A wheelchair power assist hangs from a crossbar with two sliding halves. Design the right half; we need 200 a year.

Datum: middle of the arm's pivot axis, x forward, y outward to the right, z up, in mm.

- It slides in a channel from x -65.16 to -55 and z -9.08 to 12.08, which ends at y 70. It moves 50 outward and must still be held there.
- Its inner end carries an M4 ball plunger (y 5.5, z -2) and a 3 mm stop pin (y 5.5, z 7). Both work in the channel's rear floor.
- An M6 screw clamps it from behind at y 62, z -2.
- A jaw meets it at x -63, on a face from y 115 to 147 and z -13 to 11, with M6 threads at y 125 and 139, z -6.
- A cover's M2.5 screws come at y 131.5, z 7.5 and y 140, z 14.5.

Twist: 60 N m riding, 151 in a bump, 270 off a kerb. It sees rain and road salt.

Twist decides this piece. Outside the channel the weakest section is 28 x 8. There 270 N m gives 270,000/(0.274 × 28 × 8²) = 550 MPa of shear, or 950 MPa equivalent. Aluminium 7075 yields near 500 and would already give at the bump's 531. So the bar is 42CrMo4, milled, and hardened to 40 HRC for a yield of 1,100.

Against salt it gets a zinc flake coat of about 0.01 all over, which brings no hydrogen into steel this hard. The threads are plugged meanwhile, and threadlocker seals them later. The tenon can't take paint: at 0.06 to 0.08 a face it would fill 0.12 to 0.16 of the 0.16 of play, and sliding would scrape it off. So paint goes over the zinc only from y 72 outward, which keeps its edge out of the channel, and not under the jaw's screws or on its face, where it would creep.

The sliding tenon is 21 x 10, with 0.16 of play each way, of which the zinc flake leaves 0.14. At full travel 19.5 mm of it stays in the channel. From y 84 its back runs out at 30° to the 8 mm thickness, which brings it to the jaw's face at x -63. The shoulder above the tenon stands at y 73.8, clear of the channel's end, with a 3.2 radius at its root.

The plunger and stop pin holes sit at the innermost end, so the twisted length carries no notch. At the jaw the bar drops to z -14 and covers the face to its full height over a width of about 25; this heel is 28 wide only at its root, at z -9.

The model, in build123d:

```python
"""Right bar. It is drawn at positive y, as in the brief, and mirrored at the end: in the result y points left, and the bar lies at negative y."""

import math
from build123d import *

BAR_X, BAR_T, BAR_Z = -55, 8, (-9, 19)  # x of the bar's front face, its thickness, and z of its lower and upper edges
BRACKET_HALF = 70
TENON_T, TENON_Z, TENON_END = 10, (-9, 12), 84
DETENT_AT = (5.5, -2)
STOP_AT = (5.5, 7)
STOP_D = 3
TUBE_AT = (-134.5, 139)  # x, y of the chair's tube, behind the jaw, from the pivot
JAW_INNER_Y = -21
RAMP = 30
JAW_SCREWS = [(-14, -6), (0, -6)]  # y from the chair's tube, z; two M6 at 10 kN keep the joint shut to 180 N m
BAR_HEEL_Z = -14
JAW_GRIP_SCREWS = [(1, 14.5), (-7.5, 7.5)]
X = Vector(1, 0, 0)
Z = Vector(0, 0, 1)
PITCH = {2.5: 0.45, 3: 0.5, 4: 0.7, 5: 0.8, 6: 1, 8: 1.25}
CLEAR = {2.5: 2.9, 3: 3.4, 4: 4.5, 5: 5.5, 6: 6.6}
SINK = 2.24  # ISO 10642 head, in diameters


def at(origin, way, across=None):
    """The place whose z points along way."""
    return Plane(origin, x_dir=across, z_dir=way).location


def outline(*corners):
    """A face through corners (x, y) or (x, y, radius)."""
    with BuildSketch() as face:
        with BuildLine():
            Polyline(*[c[:2] for c in corners], close=True)
        make_face()
        for corner in corners:
            if len(corner) > 2:
                fillet(face.vertices().sort_by_distance((*corner[:2], 0))[0], corner[2])
    flat = face.sketch.face()
    return flat if flat.normal_at().Z > 0 else -flat


def layer(face, z0, z1, mode=Mode.ADD):
    """Extrudes a face in (x, y) from z0 to z1."""
    return extrude(Plane.XY.offset(z0) * face, amount=abs(z1 - z0), dir=Z * (z1 - z0), mode=mode)


def block(xs, ys, zs, mode=Mode.ADD):
    with Locations((sum(xs) / 2, sum(ys) / 2, sum(zs) / 2)):
        Box(*(abs(b - a) for a, b in (xs, ys, zs)), mode=mode)


def spin(profile, mode=Mode.ADD):
    """Revolves corners (r, z) about z."""
    return revolve(Plane.XZ * outline(*profile), Axis.Z, mode=mode)


def turned(profile):
    with BuildPart() as part:
        spin(profile)
    return part.part


def drilled(origin, way, d, depth, **more):
    """A hole from origin along way. more: countersink (diameter), ream, blind, point (180 for a flat floor)."""
    return {"at": tuple(origin), "along": tuple(way), "d": d, "depth": depth, **more}


def sunk(origin, way, screw, depth):
    return drilled(origin, way, CLEAR[screw], depth, countersink=round(SINK * screw, 2))


def tapped(origin, way, screw, depth, blind=False):
    """depth is the thread's; a blind hole is drilled three pitches further."""
    pitch = PITCH[screw]
    return drilled(origin, way, round(screw - pitch, 2), depth + 3 * pitch * blind, tap=screw, tap_depth=depth, blind=blind)


def hole_profile(hole):
    r, depth = hole["d"] / 2, hole["depth"]
    mouth = [(r, 0)]
    if "tap" in hole:
        mouth = [(hole["tap"] / 2, 0), (hole["tap"] / 2, hole["tap_depth"])] + [(r, hole["tap_depth"])] * hole["blind"]
    if "countersink" in hole:
        mouth = [(hole["countersink"] / 2, 0), (r, hole["countersink"] / 2 - r)]
    wall = [(r, depth)] if mouth[-1][1] < depth else []
    return [(0, 0), *mouth, *wall, (0, depth + 0.6 * r * hole.get("blind", False))]


def cut_holes(holes):
    add([turned(hole_profile(h)).moved(at(h["at"], h["along"])) for h in holes], mode=Mode.SUBTRACT)


def ramp_run(rise):
    return rise / math.tan(math.radians(RAMP))


def across_front(face, x0, x1, mode=Mode.ADD):
    """Extrudes a face in (y, z) from x0 to x1."""
    extrude(Plane.YZ.offset(x0) * face, amount=x1 - x0, dir=X, mode=mode)


BAR_END = TUBE_AT[1] + 7.5
BAR_SCREW_HOLES = [sunk((BAR_X, TUBE_AT[1] + y, z), -X, 6, BAR_T) for y, z in JAW_SCREWS]
BAR_GRIP_HOLES = [tapped((BAR_X, TUBE_AT[1] + y, z), -X, 2.5, BAR_T) for y, z in JAW_GRIP_SCREWS]
TENON_HOLES = [tapped((BAR_X, *DETENT_AT), -X, 4, TENON_T), drilled((BAR_X, *STOP_AT), -X, STOP_D, TENON_T)]


def bar_end(y0, grow=0):
    """Corners (y, z) of the bar's outer end, where the chair's tube stands at y0; grow widens it all round."""
    heel, end = y0 + JAW_INNER_Y + 0.5 - grow, y0 + BAR_END - TUBE_AT[1] + grow
    return [(heel, BAR_Z[0] - grow, 3.2), (heel + 3, BAR_HEEL_Z - grow, 2), (end, BAR_HEEL_Z - grow, 2), (end, BAR_Z[1] + grow, 2)]


def bar_outline():
    """In (y, z). The tenon runs in the channel; the shoulder stands off the channel's end, which leaves room for its round root."""
    neck = BRACKET_HALF + 0.3
    return outline((0.5, TENON_Z[0], 1), *bar_end(TUBE_AT[1]), (neck + 3.5, BAR_Z[1], 1), (neck + 3.5, TENON_Z[1], 3.2), (0.5, TENON_Z[1], 1))


# Finish: zinc flake, about 0.01 all over, with the M4 and M2.5 threads plugged; then paint from y 72 outward,
# but not in the M6 countersinks or on the jaw's face (x -63, from y 115).
def make_left_bar():
    back, thin = BAR_X - TENON_T, BAR_X - BAR_T
    with BuildPart() as bar:
        across_front(bar_outline(), back, BAR_X)
        layer(outline((back, TENON_END), (thin, TENON_END + ramp_run(thin - back)), (thin, BAR_END), (back, BAR_END)), BAR_HEEL_Z, BAR_Z[1], Mode.SUBTRACT)  # the tenon runs out past the shoulder
        block((back, thin), (0, BAR_END), (TENON_Z[1], BAR_Z[1]), Mode.SUBTRACT)
        cut_holes(BAR_SCREW_HOLES + BAR_GRIP_HOLES + TENON_HOLES)
    return bar.part


part = make_left_bar()

with BuildPart() as other:
    add(part.mirror(Plane.XZ))

result = other.part
```
